Please design the magnetic needle for a small dry compass in a sundial.

Heights are from the hub's seating face, which rests on the needle's top. The hub is 5 mm across there, with a thin brass skirt 3.85 mm across that passes down through the needle. The hub hangs on a point 1.5 mm above that face. The dial lies 5.3 mm below the face and the glass 3.1 mm above it. The dial's scale ends at 17 mm from the axis, and the bowl's wall is at 18.5 mm.

The needle must lie level without a counterweight, show plainly which end is north, and hold its magnetism for years. The base may be tilted 3° in use. Air inside is dry and still. 1,000 a year, from a shop without press tools.

Hard spring steel strip, 0.38 mm thick, keeps its magnetism and can be laser cut flat, with no hardening afterwards to warp it. A 3 µm nickel coat keeps off rust.

Each end reaches 17 mm, just to the scale and 1.5 mm short of the wall. At 3° of tilt the dial shifts only 0.9 mm at the tips, against 3.1 mm of room. Magnetic dip tilts the needle too, so that has to be tested.

North is a broad arrowhead, 7.5 mm long and 3.3 mm wide; south is a plain taper. Even so, the longer parallel south arm is the heavier. A waist 1.2 mm wide, 11.5 mm south of the axis, takes out the difference. The two arms then balance to within about 0.2%, taken as area times distance.

The centre widens to a 7 mm eye with a 4 mm hole. That leaves a 1.5 mm ring, on which the hub's skirt is rolled over.

The part in OpenSCAD (millimetres):

```openscad
// Needle.

$fn = 96;

NEEDLE_R = 17;
NEEDLE_W = 2.4;
NEEDLE_EYE = 7;
NEEDLE_T = 0.38;
TAIL_L = 3.5;
WAIST_Y = -11.5;
WAIST_W = 1.2;
WAIST_R = 1.6;
ARROW_L = 7.5;  // the north end, which balances the tail
ARROW_W = 3.3;
NEEDLE_HOLE = 4;

w = NEEDLE_W / 2;
barb = NEEDLE_R - ARROW_L;
waist_x = WAIST_W / 2 + WAIST_R;

module needle() {
    translate([0, 0, -NEEDLE_T])
        linear_extrude(NEEDLE_T)
            difference() {
                union() {
                    difference() {
                        polygon([
                            [0, -NEEDLE_R], [w, TAIL_L - NEEDLE_R], [w, barb], [ARROW_W / 2, barb],
                            [0, NEEDLE_R], [-ARROW_W / 2, barb], [-w, barb], [-w, TAIL_L - NEEDLE_R],
                        ]);
                        for (x = [-waist_x, waist_x])
                            translate([x, WAIST_Y])
                                circle(r = WAIST_R);
                    }
                    circle(d = NEEDLE_EYE);
                }
                circle(d = NEEDLE_HOLE);
            }
}

needle();
```
